Please design the bed of a self-centring vise; we need 400 a year. Heights are from its underside, lengths from its centre.

Two towers slide along it, out to 250 mm each way. Their guide is 100 mm wide between heights 33 and 45, with hooks below it 88 mm apart that reach down to 21. In clamping, each tower presses down at its outer end and lifts at its inner end with 38 kN, a 2.5 kNm moment. Play should be about 0.02 to 0.03 mm.

A pedestal stands at the centre on two M8 x 30 screws at (19, -14.5) and (-19, 14.5), through an 18 mm foot. It locates on a 12 m6 x 28 pin standing 12 mm proud.

The table side takes M12 socket screws at 63, 100, 125 and 200 mm each way, 25 mm zero-point pins at 100 mm, 20 mm tenons with M6 screws, and claws over a 10 mm edge. Operators read tower positions to 5 mm. Chips and coolant everywhere.

The rail must resist wear among chips while the body bends under 2.5 kNm, so I mill it from 16MnCr5 flat bar, case-harden it and grind the rail last. The rail is 99.97 mm wide and 11.98 mm thick, which gives the asked play in the towers.

The neck below is 87 mm wide. It clears the hooks by 0.5 mm a side and leaves the undercut open to a disc cutter. The top of the foot lies at 19 mm, 2 mm under the towers, and the foot's front face carries the 5 mm scale. A ledge 6 mm wide and 10 mm high takes the claws.

Counterbores 22 mm deep sink the M12 heads 10 mm below the rail, so the towers pass over them. At these holes bending reaches about 90 MPa. The centre pin stands on a step 16 mm down, with an 8 mm hole through below it. The tenon slots widen by 0.5 mm a side at their closed ends to let the grinding wheel run out.

CAD program (CadQuery, mm):

```python
"""Base."""

import cadquery as cq

WIDTH = 125
GROUND_PLAY = 0.02
PITCH = {3: 0.5, 6: 1, 8: 1.25, 12: 1.75, 16: 1.5}
TAP_DRILL = {3: 2.5, 6: 5, 8: 6.8, 12: 10.2, 16: 14.5}
DRILL_PAST, MOUTH = 4, 0.5  # pitches drilled beyond a thread; chamfer at a hole's mouth
RUN_OUT = 0.5  # a ground slot widens so much a side at its closed ends
BASE_L, BASE_H, BASE_CORNER = 500, 45, 8
LEDGE_H, FOOT_W, FOOT_H, LEDGE_EDGE = 10, 113, 19, 0.5
RAIL_W, RAIL_T, RAIL_EDGE, NECK_W, SIDE_PLAY = 100, 12, 0.8, 87, 0.03
BOLT_X = [side * x for side in (-1, 1) for x in (63, 100, 125, 200)]
BOLT_D, BOLT_HEAD_D, BOLT_HEAD_DEPTH = 13, 20, 22  # for ISO 4762 M12
SEAT_X, SEAT_D, SEAT_DEPTH = 100, 25, 5  # 25 H7 for zero-point pins
TENON_W, TENON_DEPTH = 20, 5.5  # 20 H7 for DIN 6322 tenons
TENON_L, TENON_X, TENON_TAP = 38, 236, 10
TICK_STEP, TICKS, TICK_LONG, TICK_SHORT, TICK_DEPTH = 5, 49, 3, 1.5, 0.3
PIN_D = 12
PIN_L = 28
PIN_OUT = 12
PIN_VENT_D = 8
FOOT_SCREWS, FOOT_TAP = [(19, -14.5), (-19, 14.5)], 16


def facing_down(z):
    return cq.Workplane(cq.Plane((0, 0, z), (1, 0, 0), (0, 0, -1)))


def tapped(part, points, size, depth):
    """Blind tapped holes at points on the part's current workplane."""
    return (
        part.pushPoints(points)
        .cskHole(size, size + 2 * MOUTH, 90, depth)
        .pushPoints(points)
        .hole(TAP_DRILL[size], depth + DRILL_PAST * PITCH[size])
    )


def ground_slot(length, width, depth):
    """A slot with a round run-out for the wheel at each end."""
    ends = (
        cq.Workplane("XY")
        .rarray(length - width, 1, 2, 1)
        .circle(width / 2 + RUN_OUT)
        .extrude(depth)
    )
    return cq.Workplane("XY").rect(length - width, width).extrude(depth).union(ends)


def both_sides(half):
    return half + [(-u, v) for u, v in reversed(half)]


def ticks():
    """Place and length of each tick of the rule."""
    return [(n * TICK_STEP, TICK_SHORT if n % 2 else TICK_LONG) for n in range(-TICKS, TICKS + 1)]


def tick_groove(length):
    end = cq.Solid.makeCone(TICK_DEPTH, 0, TICK_DEPTH, cq.Vector(0, 0, -length), cq.Vector(0, 1, 0))
    return (
        cq.Workplane("XY")
        .polyline([(-TICK_DEPTH, 0), (TICK_DEPTH, 0), (0, TICK_DEPTH)])
        .close()
        .extrude(-length)
        .union(cq.Workplane(obj=end))
    )


def base_plan():
    return (
        cq.Workplane("XY")
        .rect(BASE_L, WIDTH)
        .extrude(BASE_H)
        .edges("|Z")
        .chamfer(BASE_CORNER)
    )


rail, under = (RAIL_W - SIDE_PLAY) / 2, BASE_H - RAIL_T + GROUND_PLAY
section = both_sides([
    (WIDTH / 2, 0),
    (WIDTH / 2, LEDGE_H - LEDGE_EDGE),
    (WIDTH / 2 - LEDGE_EDGE, LEDGE_H),
    (FOOT_W / 2, LEDGE_H),
    (FOOT_W / 2, FOOT_H - LEDGE_EDGE),
    (FOOT_W / 2 - LEDGE_EDGE, FOOT_H),
    (NECK_W / 2, FOOT_H),
    (NECK_W / 2, under),
    (rail - RAIL_EDGE, under),
    (rail, under + RAIL_EDGE),
    (rail, BASE_H - RAIL_EDGE),
    (rail - RAIL_EDGE, BASE_H),
])
base = (
    cq.Workplane("YZ")
    .polyline(section)
    .close()
    .extrude(BASE_L / 2, both=True)
    .intersect(base_plan())
)

# holes from the top
base = (
    base.copyWorkplane(cq.Workplane("XY", origin=(0, 0, BASE_H)))
    .pushPoints([(0, 0)])
    .cskHole(PIN_D, PIN_D + 2 * MOUTH, 90, PIN_L - PIN_OUT)
    .pushPoints([(0, 0)])
    .hole(PIN_VENT_D)
    .pushPoints([(x, 0) for x in BOLT_X])
    .cboreHole(BOLT_D, BOLT_HEAD_D, BOLT_HEAD_DEPTH)
)
base = tapped(base, FOOT_SCREWS, 8, FOOT_TAP)

# seats and tenon slots in the underside
base = (
    base.copyWorkplane(facing_down(0))
    .pushPoints([(-SEAT_X, 0), (SEAT_X, 0)])
    .hole(SEAT_D, SEAT_DEPTH)
)
slot = ground_slot(2 * TENON_L, TENON_W, TENON_DEPTH)
for x in (-BASE_L / 2, BASE_L / 2):
    base = base.cut(slot.translate((x, 0, 0)))
base = tapped(
    base.copyWorkplane(facing_down(TENON_DEPTH)),
    [(-TENON_X, 0), (TENON_X, 0)],
    6,
    TENON_TAP,
)

# rule along the foot
for size in (TICK_LONG, TICK_SHORT):
    groove = tick_groove(size).val()
    grooves = (
        cq.Workplane("XY", origin=(0, -FOOT_W / 2, FOOT_H))
        .pushPoints([(x, 0) for x, length in ticks() if length == size])
        .eachpoint(lambda loc: groove.moved(loc), True)
    )
    base = base.cut(grooves)

result = base
```
